A 51.5 kg spray drone stands on two leg frames, one on each side. This is one side's frame. Datum: the ground under the aircraft's middle, x outward, y to the tail, z up.

- Two sockets, bored 20.1 mm, hold its ends. Their axes pass through x 145, y ±218, z 372 and run down, 13.5° outward and 32° away from the middle lengthwise. Each end sits 10 mm down the axis.
- M4 cross bolts sit 32 mm down each axis, square to it and to the x axis.
- A brace clamp, bored 20 mm, grips each leg at z 164. Its M4 bolt, in the same direction, is 19 mm further up the leg.
- Two rubber sleeves, 86 mm long and 30 mm across, touch the ground at x 231, y ±251.
- A hard landing puts 253 N on each sleeve.
- Wet fields, fertiliser.
- 40,000 a year.

One continuous tube can reach both sockets and both ground contacts with no joints, so I bend the whole side from 20 × 1.5 mm aluminium tube. It is bent in temper T4, which takes a 40 mm radius, and then aged to T6 for strength. Anodising protects it from fertiliser.

All eight bends lie in one plane, which leans out 13.5°, so the tube stays flat on the bender. Each leg runs down and away from the middle, turns back under itself and lies flat for 88 mm, enough for the 86 mm sleeve. Between the sleeves the tube rises to 102 mm, so the aircraft stands on two short feet a side and doesn't rock on a clod in the middle.

Taking the leg alone, 253 N acts at most 121 mm from the outer bend. That is 31 N·m, or 82 MPa. At the brace's 4.2 mm hole the lever is shorter but the section weaker, and it comes to about the same. Yield is near 240 MPa.

CAD program (build123d, mm):

```python
"""Gear loop."""

from functools import cache
from math import radians, tan
from build123d import *

SIDES = (1, -1)
RAIL_FOOT = 372
LEG_D = 20
LEG_WALL = 1.5
LEG_BEND = 40
LEG_LEAN = 13.5
TRACK = 462
FOOT_D = 30
LOOP = [(218, RAIL_FOOT), (372, 126), (322, FOOT_D / 2), (190, FOOT_D / 2), (106, 102)]
LEG_SEAT = 10
LEG_BOLT = 32
LEG_HOLE = 4.2
BRACE_Z = 164
TEE_BOLTS = (-19, 32)
X = Vector(1, 0, 0)


def rod(at, along, d, length, end_d=None):
    plane = Plane(at, z_dir=along)
    return Solid.make_cone(d / 2, end_d / 2, length, plane) if end_d is not None else Solid.make_cylinder(d / 2, length, plane)


def cut(*tools):
    add(list(tools), mode=Mode.SUBTRACT)


def hole(at, along, d, depth, lead=0):
    """A plain hole from a face, with a 45 degree lead-in or countersink."""
    cut(rod(at, along, d, depth), *([rod(at, along, d + 2 * lead, lead, d)] if lead else []))


def on_loop(y, z, s=1):
    """The point of the right or left loop's plane at y and z."""
    return Vector(s * (TRACK / 2 - (z - FOOT_D / 2) * tan(radians(LEG_LEAN))), y, z)


def leg_way(sx, sy):
    """Down the leg at that corner."""
    return (on_loop(sy * LOOP[1][0], LOOP[1][1], sx) - on_loop(sy * LOOP[0][0], LOOP[0][1], sx)).normalized()


def on_leg(sx, sy, z):
    top, way = on_loop(sy * LOOP[0][0], LOOP[0][1], sx), leg_way(sx, sy)
    return top + way * ((z - top.Z) / way.Z)


def loop_corners():
    half = [on_leg(1, 1, RAIL_FOOT) + leg_way(1, 1) * LEG_SEAT] + [on_loop(*p) for p in LOOP[1:]]
    return [Vector(p.X, -p.Y, p.Z) for p in half] + half[::-1]


def leg_plane(sx, sy, z):
    """On the leg at that height: z down the leg, x toward the other loop, y along the cross bolts."""
    way = leg_way(sx, sy)
    return Plane(on_leg(sx, sy, z), x_dir=X * -sx + way * (sx * way.X), z_dir=way)


def loop_bolts():
    return [leg_plane(1, sy, z).offset(along) for sy in SIDES for z, along in ((RAIL_FOOT, LEG_BOLT), (BRACE_Z, TEE_BOLTS[0]))]


@cache
def make_gear_loop():
    corners = loop_corners()
    with BuildPart() as part:
        with BuildLine() as path:
            FilletPolyline(*corners, radius=LEG_BEND)
        with BuildSketch(Plane(corners[0], z_dir=corners[1] - corners[0])):
            Circle(LEG_D / 2)
            Circle(LEG_D / 2 - LEG_WALL, mode=Mode.SUBTRACT)
        sweep(path=path.wire())
        for bolt in loop_bolts():
            hole(bolt.origin - bolt.y_dir * LEG_D, bolt.y_dir, LEG_HOLE, 2 * LEG_D)
    return part.part


result = make_gear_loop()
```
